A cabinet door's lower edge, 16 to 19 mm thick, stands with 110 N across either end of a flat metal bar, 89 mm long and 25 mm deep, and this piece keeps the two apart so that the door is neither scratched nor free to slide. Its top face is also the pointer for a 1 mm height scale, so it must not sink noticeably under the door. The bar slides 0.2 mm behind a fixed upright, which nothing on top of it may touch. It meets dust and damp, and 10,000 are needed a year.

Protecting the door and stopping it from sliding calls for rubber, and EPDM stands up to damp. The piece is also a pointer, so the rubber has to be thin. At 0.5 mm it can hardly sink: a 16 mm door on a 24.5 mm deep strip presses with 110/392 = 0.28 MPa, which squeezes rubber of 5 MPa stiffness by about 0.03 mm.

One strip covers both ends of the bar, so there is a single piece to cut and place. It measures 88.5 x 24.5 mm, 0.25 mm inside the bar's outline all round, which keeps its edge off the upright when the bar slides. The corners have a 0.5 mm radius.

It is cut from self-adhesive sheet on a steel-rule die. The plain outline keeps that die simple, and the stock thickness needs no further work.

The model, in OpenSCAD:

```openscad
// Bar pad.

$fn = 96;

corner_r = 0.5; // corners of the pad's outline
bar_length = 89;
bar_depth = 25;
bar_pad_thick = 0.5;
bar_pad_inset = 0.25;

linear_extrude(bar_pad_thick)
    offset(r = corner_r)
        offset(delta = -corner_r)
            square([bar_length - 2 * bar_pad_inset, bar_depth - 2 * bar_pad_inset], center = true);
```
